- Job: hold six thin cables where they enter a scanning stage, so that a tug never reaches their solder joints.
- The cables (three of 1.13 mm, three of 1.5 mm) run together through a soft silicone sleeve, 4 mm bore and 6 mm outside. Its centre line is 2.5 mm above a flat floor, in which a round trough, 3 mm in radius and 0.5 mm deep, takes its underside.
- Two M2 threads in that floor, 5 mm either side of the centre line.
- Room, from the point on the floor midway between the threads: 2.4 mm toward the outer wall, 2.7 mm inward to a slot beside a moving part, 7.4 mm each way across the cables. A moving platform passes 10 mm above the floor; the screw heads and a 0.3 mm solder tag under one of them must fit below it.
- Needed: 300 a year, for clean-room air.

The sleeve has to be squeezed enough to grip the cables without cutting them. I mill a small saddle from 6061-T6 bar, with a round-topped groove 5 mm wide and 5 mm high. It presses the 6 mm sleeve by 0.5 mm from above and from both sides. Groove and trough together enclose 23.4 mm². The sleeve's wall takes 15.7 mm² and leaves 7.7 mm² for cables that fill 8.3 mm², so the rubber is pressed firmly onto them.

The block is 14 mm long, 4.2 mm wide and 6.5 mm high. The width stays clear of the moving part beside it. The height leaves 1.5 mm of metal over the groove, and with the tag and a 2 mm screw head it ends 8.8 mm above the floor, clear of the platform. Two 2.4 mm holes, 10 mm apart, leave 1.3 mm of wall beside the groove. The block sits flat on the floor, which sets the squeeze, so the screws cannot overtighten it.

The model, in build123d:

```python
"""Cable clamp."""

from build123d import *

CLEAR = {2: 2.4, 2.5: 2.9, 3: 3.4}
FLOOR = 9.5
PORT_Z = 12
CLAMP_L = 14
CLAMP_W = 4.2
CLAMP_H = 6.5
CLAMP_PITCH = 10
SLEEVE_D = 6
SLEEVE_SQUEEZE = 0.5  # from above and from both sides, so that the sleeve's wall presses on the cables
GROOVE_W = SLEEVE_D - 2 * SLEEVE_SQUEEZE
GROOVE_H = PORT_Z + GROOVE_W / 2 - FLOOR
CLAMP_HOLES = [(0, -CLAMP_PITCH / 2), (0, CLAMP_PITCH / 2)]
UP = (Align.CENTER, Align.CENTER, Align.MIN)

with BuildPart() as clamp:
    Box(CLAMP_W, CLAMP_L, CLAMP_H, align=UP)
    with BuildSketch(Plane.YZ):
        SlotOverall(2 * GROOVE_H, GROOVE_W, rotation=90)
    extrude(amount=CLAMP_W / 2, both=True, mode=Mode.SUBTRACT)
    with Locations(*CLAMP_HOLES):
        Hole(CLEAR[2] / 2)

result = clamp.part
```
